On a swing-arm lamp, two upright round knuckles are each drawn towards a flat wall plate by a hollow post. A collar fills the space between knuckle and plate. Positions are from the post's axis and the plate's front.

- Knuckle: 17 mm across, 19 mm high, upright axis 10.5 mm in front of the plate.
- Post: 10 mm threaded tube, square to the plate, at the knuckle's mid-height.
- The collar must seat the knuckle firmly while a nut behind the plate pulls on the post, and help it resist tipping up or down.
- A moving knuckle of the same diameter begins 9.9 mm above or below the post's axis. The collar must not touch it.
- It is in plain view and should be a warm metallic accent.
- 40,000 a year, two per lamp.

A flat washer would meet the round knuckle along a line and mark its paint. The collar therefore has a saddle of the knuckle's own 8.5 mm radius, sunk 2 mm into a 4 mm disc. The 2 mm left under it sets the knuckle's axis at 10.5 mm.

The disc is 19 mm across, as high as the knuckle, so the saddle bears above and below the post, where it resists tipping best. It ends 0.4 mm short of the moving knuckle.

Turned brass would need a second operation to mill each saddle. A zinc die casting gets it from the tool, because the saddle is open along the pull. The side has 3 degrees of draft, the visible edge a 0.6 mm radius, and the post hole is 10.6 mm. Brass plating gives the accent.

CAD program (CadQuery, mm):

```python
"""Collar."""

import math

import cadquery as cq

IPS_HOLE = 10.6
BODY_D = 17
COLLAR_D, COLLAR_T, COLLAR_R, COLLAR_DRAFT, SADDLE_H = 19, 4, 0.6, 3, 2

draft = COLLAR_T * math.tan(math.radians(COLLAR_DRAFT))

collar = (
    cq.Workplane("XZ")
    .polyline(
        [
            (IPS_HOLE / 2, 0),
            (COLLAR_D / 2, 0),
            (COLLAR_D / 2 - draft, COLLAR_T),
            (IPS_HOLE / 2 + draft, COLLAR_T),
        ]
    )
    .close()
    .revolve(360, (0, 0, 0), (0, 1, 0))
    .faces(">Z")
    .edges(cq.selectors.RadiusNthSelector(-1))
    .fillet(COLLAR_R)
)

# saddle for the knuckle
saddle = (
    cq.Workplane("XZ", origin=(0, 0, COLLAR_T - SADDLE_H + BODY_D / 2))
    .circle(BODY_D / 2)
    .extrude(COLLAR_D, both=True)
)

result = collar.cut(saddle)
```
